- Sits on the lower end of a joystick's shaft, presses the switches round it and takes the end stop.
- Datum: the joystick's pivot centre, z up the shaft (mm). The shaft tilts 8° on each axis, and on a diagonal about 8.6° on both at once.
- Shaft: 7 mm steel; a retaining clip's upper face is at z -30.5.
- Return spring: 11.4 outside diameter, stands on this part at z -19.5 with 11 N at rest.
- Four switch plungers at z -16, tips 13.45 from the axis. Each must be pressed at least 1.6 and never 2.2. At rest none may be touched.
- Polycarbonate stop: square opening, 18.9 across at z -24.15, flaring at 8° down to z -28.15. The 18.9 is between the middles of the sides, which bow inward on a 20 mm radius; toward the corners each side stands up to 0.25 further out, which gives the diagonals their extra tilt. Above it is a round well, 26 across at its floor.
- Stop load: 230 N sideways.
- Constant rubbing, indoors; 30,000 a year.

It slides on polycarbonate, on the plungers and on the steel shaft, so acetal suits it, injection moulded as a round part that works in any rotation.

The upper part is a cup 26 mm across. At rest it stands about 0.43 mm off each plunger; at 8° it presses about 2.0 mm, past the latest trip point and short of the limit. The cup's wall is about 1.5 mm and its floor 2 mm, and the spring stands inside it, which saves height.

Below the cup a nose 12 mm across runs down to the clip. In an 18.9 mm opening that diameter meets the side at just 8°, and the flared side then lies along the nose instead of cutting into it. The nose has at least 2.2 mm of wall round the bore for the 230 N. The bore is 7.2 mm at the spring's floor and opens slightly toward the clip for draft. Its play adds a little lost motion at the hand.

CAD program (OpenSCAD, mm):

```openscad
// Actuator.

$fn = 96;

CLIP_Z = -30.5;
BORE_R = 3.6;
SEAT_Z = -7;
SEAT_T = 1.5;
ACTUATOR_D = 26;  // presses a switch 2.0, straight and on a diagonal
NOSE_D = 12;
SPRING_L = 11;
SPRING_Z = SEAT_Z - SEAT_T - SPRING_L;
MICRO_Z = -16;

// A solid of revolution about Z from [radius, height] corners.
module turned(profile) {
    rotate_extrude() polygon(profile);
}

cup = ACTUATOR_D / 2;
nose = NOSE_D / 2;
top = MICRO_Z + 2.5;
foot = SPRING_Z - 2;

turned([
    [cup + 0.05, top],
    [cup - 0.05, foot],
    [nose + 0.05, foot],
    [nose - 0.05, CLIP_Z],
    [BORE_R + 0.1, CLIP_Z],
    [BORE_R, SPRING_Z],
    [cup - 1.55, SPRING_Z],
    [cup - 1.45, top],
]);
```
